A round inspection hatch in a boat's after deck needs a closure that also carries a satellite antenna.

From the hatch's centre and its sealing face:
- The seat is a recess 178 mm across and 8 mm deep, round a 144 mm opening.
- A rubber cord seal lies in the seat, between 148 and 156 mm diameter.
- Six M4 threads are on a 165 mm circle, the first pointing aft.
- The antenna's base is 104 mm across, with four M4 holes on an 86 mm circle, at 45° to the boat's axis. Its lead has a plug that needs 10 mm at the centre.
- The top should be flush with the deck ring.
- It must seal under 1 m of water (10 kPa).
- Full sun, salt water, opened for service.

60 a year.

Sun and salt water point to ASA. A disc routed from 8 mm sheet fills the recess flush, with both faces left as the sheet's own, and the lower one is smooth enough to seal on the cord without further work.

The disc is 177 mm across, which leaves 0.5 mm all round in the seat. Six 4.5 mm holes on the 165 mm circle lie outside the cord, so water that creeps down a screw stays on the wet side. Four more on the 86 mm circle take the antenna's base, and a 12.5 mm hole passes the lead and its plug. Those five lie inside the seal, so the base must be bedded in sealant, and its four screws set in sealant too.

A metre of water presses with about 190 N. For a disc held at the cord, 1.24 x 0.01 x (78 / 8)² gives 1.2 MPa at the centre. The lead's hole there doubles it to 2.4 MPa, still far below what ASA bears. The flush top sets the thickness, not strength.

The model, in CadQuery:

```python
"""Aft hatch lid."""

import math
import cadquery as cq

M4_HOLE = 4.5
M12_HOLE = 12.5


def polar(radius, degrees):
    return radius * math.cos(math.radians(degrees)), radius * math.sin(math.radians(degrees))


PORT_T = 8
LID_D = 177
LID_CIRCLE = 165
PUCK_CIRCLE = 86


def circle(diameter, count, first=0):
    return [polar(diameter / 2, first + 360 * k / count) for k in range(count)]


lid = (
    cq.Workplane("XY")
    .circle(LID_D / 2)
    .extrude(PORT_T)
    .cut(
        cq.Workplane("XY")
        .pushPoints(circle(LID_CIRCLE, 6) + circle(PUCK_CIRCLE, 4, 45))
        .circle(M4_HOLE / 2)
        .extrude(PORT_T)
    )
    .cut(cq.Workplane("XY").circle(M12_HOLE / 2).extrude(PORT_T))
)

result = lid
```
